A pool robot's pump must draw only through its filter basket, and this piece closes the bay between them against 9 kPa of suction. In mm from the middle (x), front axle (y) and floor (z), it lies on a tub rim at z 177 (outside x ±140.7, rear y 279.7) and on screw posts at (±42, 33), shares rear screws at (±66, 286.5), surrounds a lift-out basket (x ±110, y 112 to 248, hinges forward to y 104 at x ±66 to 76, and round it all a bead 1.2 mm proud, or 0.5 mm in front of the hinges, at z 184 to 186.4), meets a box lid at z 135 (x -125 to 104, back to y 103, corner radius 15.8, with screw heads 3.4 mm high at (85, 105) and (-95, 105)) and a 1.6 mm wall at y 100 that ends at z 125.6, and carries a duct screwed at (±63, 88), 112 mm wide with its back wall at y 110.4, and two 20 mm foam floats with 3 mm holes at (-102, 52) and (-75, 70). A 70 mm impeller turns at (0, 60), blades z 163 to 177, where no 5.6 mm finger probe may reach it from the bay; 60,000 a year.

The piece has to join a flat rim, a basket opening and a pump inlet without leaks, so I mould it in one, parted at the deck. PP stands chlorinated water.

The deck is 2.5 mm thick, covers the tub's rim and reaches 1.4 mm past it, so suction pulls it down on its seat. A collar rises to z 188 round the basket with 1.6 mm of room, or 0.9 mm at the hinges; over 113 mm in front it is left out, and the duct's back wall stands there instead. The basket's bead narrows the room to about 0.5 mm. Below the deck, a wall continues the one at y 100 upward, from z 126.9 beside the box and from z 136.3 over its lid.

Plain gaps would leak here: 0.5 mm for 750 mm round the bead, and 0.3 mm for some 530 mm at the feet and edges of the walls, are about 530 mm² in all, which would pass some 1.4 l/s round the filter at 9 kPa. So the walls stop 1.3 mm short of their neighbours, and a 2 mm strip of soft closed-cell EPDM foam, stuck along their feet and edges with an adhesive for PP, is squeezed there by 35 %. I ask the basket's designer for a rubber lip on the bead that stands out 1 mm further: it bends by about 0.5 mm against collar and duct, and the collar's flared top leads it in. The basket needs this lip before the piece is made: without it, some 375 mm² stay open round the bead and pass about 1 l/s.

The impeller runs in a 72 mm ring, 1 mm clear of the blades. Water enters under the ring's lip at z 163, through an opening 24 mm high above a slotted ring on the box lid. Twenty-one teeth at 10.5 degree steps guard it, with gaps of 5.1 mm at most, beside the front wall.

Below the lip each tooth is 27 mm long and about 2.4 mm thick. If its end hung free, 1 N would bend it by about 0.8 mm, and some 0.6 N would open a gap to 5.6 mm and let the probe in. So I ask the box lid's designer for the slotted ring under the teeth: 78 mm in diameter and 1.8 mm thick, from z 135 to 139, with 2.4 mm slots that are flared at the top. It runs only from y 45 back and is open in front, where this piece's own wall comes down to z 136.3. The lid needs this ring before the piece is made: without it, the probe gets in. The teeth reach 3 mm into them, to z 136. Held at both ends, a tooth bends by only 0.04 mm per newton in its middle, where the gap is 4.5 mm, so it takes some 13 N on the teeth at both sides to open that to 5.6 mm.

Two long pegs, 3.7 mm thick at the root, grip the floats by their 3 mm holes. Bosses under the deck take the duct's screws.

The part in CadQuery (millimetres):

```python
"""Inner cover. Closes the filter bay and joins it to the pump, so that the pump draws through the basket and not through the covers' seams."""

import math
import cadquery as cq

DRAFT = 0.6  # degrees, on hidden walls, ribs and bosses
SKIN = 2.5  # wall of the covers
WALL = 3  # wall of the chassis
SCREW_PILOT, SCREW_CLEAR, SCREW_BOSS = 3.3, 4.6, 8.6  # for the 4.2 thread-forming screw
FLOOR_Z, TUB_HALF, TUB_REAR, TUB_CORNER = 14, 139, 278, 30
TUB_PLAN = [(50, -37, 150), (TUB_HALF, -22, 12), (TUB_HALF, TUB_REAR, TUB_CORNER)]
RIM_Z = 177
WING_SCREWS = [(151, 52, 140), (159.5, 168, 152), (66, 286.5, RIM_Z)]  # x, y, top of the chassis' ear; only the last pair passes through this piece
BULKHEAD_Y, BULKHEAD_TOP, BULKHEAD_THICK = 100.1, 125.6, 1.6  # between motor bay and filter bay
BOX_PLAN = (-121, 100, -10, 99, 12)  # x from, to; y from, to; corner radius
BOX_RIM = 132
BOX_WALL = 3
BOX_TOP = BOX_RIM + BOX_WALL
BOX_FLANGE = 3.8
BOX_SCREWS = [(-107, -16), (-14, -16), (78, -16), (106, 45), (85, 105), (30, 105), (-30, 105), (-95, 105), (-127, 68)]
PUMP_Y = 60
DECK_TOP, COLLAR_TOP, BAY_GAP = RIM_Z + SKIN, 188, 1.6
FOAM_GAP = 1.3  # at the feet and edges of the walls below the deck, for a 2 mm strip of soft foam
FLOAT_THICK = 20
FLOAT_PEGS = [(-102, 52), (-75, 70)]
FLOAT_HOLE = 3
RING_Z, RING_R, CAGE_PITCH, INLET_FRONT = 163, 36, 10.5, 41
SHROUD_HALF = 56
DECK_SCREWS, SHROUD_SCREWS = ([(side * x, y) for side in (-1, 1)] for x, y in ((42, 33), (63, 88)))
BASKET_HALF = 110
BASKET_FRONT = 112
BASKET_REAR = 248
DOOR_HINGE_X = 70
DOOR_HINGE_Y = 108


def tan(degrees):
    return math.tan(math.radians(degrees))


def rect(x0, x1, y0, y1, radius=0):
    return [(x0, y0, radius), (x1, y0, radius), (x1, y1, radius), (x0, y1, radius)]


def both_sides(half):
    """The corners of a symmetric outline from those of its +x half."""
    return [*half, *((-p[0], *p[1:]) for p in reversed(half))]


def outline(corners, z, inset=0.0):
    """A closed wire at height z through corners (x, y) or (x, y, radius), moved inward by inset."""
    spots = [cq.Vector(c[0], c[1], z) for c in corners]
    turn = math.copysign(1, sum(a.cross(b).z for a, b in zip(spots, spots[1:] + spots[:1])))
    bends = []
    for k, corner in enumerate(corners):
        come = (spots[k] - spots[k - 1]).normalized()
        go = (spots[(k + 1) % len(spots)] - spots[k]).normalized()
        tip = spots[k] + cq.Vector(0, 0, turn).cross(come + go) * (inset / (1 + come.dot(go)))
        if len(corner) > 2 and corner[2]:
            radius = max(corner[2] - inset * math.copysign(1, turn * come.cross(go).z), 0.3)
            half = math.acos(max(-1, min(1, come.dot(go)))) / 2
            reach = radius * math.tan(half)
            middle = tip + (go - come).normalized() * (radius * (1 / math.cos(half) - 1))
            bends.append([tip - come * reach, middle, tip + go * reach])
        else:
            bends.append([tip])
    edges = []
    for bend, following in zip(bends, bends[1:] + bends[:1]):
        if len(bend) > 1:
            edges.append(cq.Edge.makeThreePointArc(*bend))
        edges.append(cq.Edge.makeLine(bend[-1], following[0]))
    return cq.Wire.assembleEdges(edges)


def prism(corners, z, height, draft=DRAFT, inset=0.0):
    """The outline drawn from z over height; a positive draft narrows it on the way."""
    ends = [outline(corners, z, inset), outline(corners, z + height, inset + abs(height) * tan(draft))]
    return cq.Workplane(obj=cq.Solid.makeLoft(ends, True))


def turned(profile, origin):
    """The profile (radius, height) revolved about the vertical through the origin."""
    return cq.Workplane("XZ", origin=origin).polyline(profile).close().revolve(360, (0, 0, 0), (0, 1, 0))


def peg(diameter, origin, height, draft=DRAFT):
    return turned([(0, 0), (diameter / 2, 0), (diameter / 2 - abs(height) * tan(draft), height), (0, height)], origin)


def pilot(origin, depth, diameter=SCREW_PILOT, draft=DRAFT):
    """A hole downward from the origin, with a lead-in at its mouth."""
    r, taper = diameter / 2, tan(draft)
    return turned([(0, 1), (r + 0.55, 1), (r + 0.55, 0), (r + 5 * taper, -0.6), (r + (5.6 - depth) * taper, -depth), (0, -depth)], origin)


def tub_plan(inset):
    return prism(both_sides(TUB_PLAN), FLOOR_Z - 10, 190 + inset, -DRAFT, inset + 10 * tan(DRAFT))


def bulkhead(height):
    """The wall behind the motor box: the chassis has the part below its joint, whose edge a lip of the box holds against the suction; the inner cover has the part above."""
    return prism(rect(-150, 150, BULKHEAD_Y - BULKHEAD_THICK / 2, BULKHEAD_Y + BULKHEAD_THICK / 2), BULKHEAD_TOP + FOAM_GAP, height, -0.5)


def bay_plan():
    """The basket's outline with its door's hinges."""
    near, far, front = DOOR_HINGE_X - 3.6, DOOR_HINGE_X + 5.6, DOOR_HINGE_Y - 3.3
    return both_sides([(near, BASKET_FRONT), (near, front, 1), (far, front, 1), (far, BASKET_FRONT), (BASKET_HALF, BASKET_FRONT, 4), (BASKET_HALF, BASKET_REAR, 4)])


under, foot, lean, front = RIM_Z + 1, BOX_TOP + FOAM_GAP, (RIM_Z - FLOOR_Z) * tan(DRAFT) + 1.4, BULKHEAD_Y - 2
deck = both_sides([(26, PUMP_Y - RING_R - 4.5, 10), (48, 26.5, 5), (SHROUD_HALF + 1, INLET_FRONT - 1), (SHROUD_HALF + 1, 69), (70, 78, 4), (70, front), (TUB_HALF + lean, front, 1), (TUB_HALF + lean, TUB_REAR + lean, TUB_CORNER + lean)])
deck[-6:-3] = [(-112, front), (-112, INLET_FRONT + 2, 6), (-SHROUD_HALF - 1, INLET_FRONT + 2)]  # at -x it reaches over the floats
ear_x, ear_y, _ = WING_SCREWS[2]
ear = prism([(ear_x - 9, TUB_REAR), (ear_x - 6, ear_y + 4.6, 4), (ear_x + 6, ear_y + 4.6, 4), (ear_x + 9, TUB_REAR)], RIM_Z, SKIN, 1)
tooth = prism(rect(-1.5, 1.5, RING_R + 0.6, RING_R + 6), under, BOX_TOP - RIM_Z)  # a tooth ends 1 above the box lid, in a slot of the lid's ring
ring = (0, PUMP_Y, under)

# collar round the basket
collar = prism(bay_plan(), under, COLLAR_TOP - under, 1, -BAY_GAP - 2.4).cut(
    prism(rect(-SHROUD_HALF - 0.3, SHROUD_HALF + 0.3, 90, 120), DECK_TOP, 20, -1)
)
wall = (
    bulkhead(RIM_Z - BULKHEAD_TOP)
    .intersect(tub_plan(WALL + FOAM_GAP))
    .cut(prism(rect(*BOX_PLAN), foot, -20, -DRAFT, -BOX_FLANGE - FOAM_GAP))
)
cover = (
    prism(deck, RIM_Z, SKIN, 1)
    .union(ear)
    .union(ear.mirror("YZ"))
    .union(collar)
    .union(wall)
    .union(prism(both_sides([(SHROUD_HALF, INLET_FRONT, 5), (SHROUD_HALF, BULKHEAD_Y + 0.6)]), under, foot - under))
    .union(peg(2 * RING_R + 5.2, ring, foot - under))
)

# the pump's inlet, open to the filter bay
cover = (
    cover.cut(prism(rect(-SHROUD_HALF, SHROUD_HALF, INLET_FRONT, 120, 5), RIM_Z, -50, -DRAFT, SKIN))
    .cut(peg(2 * RING_R, (0, PUMP_Y, RING_Z), -30, -DRAFT))
    .union(peg(2 * RING_R + 5.2, ring, RING_Z - under))
)
for x, y in SHROUD_SCREWS:
    cover = cover.union(peg(SCREW_BOSS, (x, y, under), -11))
for x, y in FLOAT_PEGS:
    cover = cover.union(peg(FLOAT_HOLE + 0.7, (x, y, under), 3 - 2 * FLOAT_THICK, 0.25))

# gaps of 5.1 at most keep a child's finger from the impeller; the slots in the box lid's ring hold the teeth's ends
for k in range(-10, 11):
    cover = cover.union(tooth.rotate((0, 0, 0), (0, 0, 1), CAGE_PITCH * k).translate((0, PUMP_Y, 0)))

cover = (
    cover.cut(peg(2 * RING_R, (0, PUMP_Y, RING_Z), 40, -DRAFT))
    .cut(prism(bay_plan(), RIM_Z - 1, 20, -DRAFT, -BAY_GAP))
    .cut(prism(bay_plan(), COLLAR_TOP - 1, 1.2, -35, -BAY_GAP))
)
for x, y in SHROUD_SCREWS:
    cover = cover.cut(pilot((x, y, DECK_TOP), 14))
for x, y in [*DECK_SCREWS, (ear_x, ear_y), (-ear_x, ear_y)]:
    cover = cover.cut(peg(SCREW_CLEAR, (x, y, RIM_Z - 1), 5, 0))
for x, y in BOX_SCREWS:
    if y > BULKHEAD_Y and abs(x) > SHROUD_HALF:
        cover = cover.cut(peg(SCREW_BOSS, (x, y, BOX_TOP), 4.4))  # room for the heads of the box's screws

result = cover
```
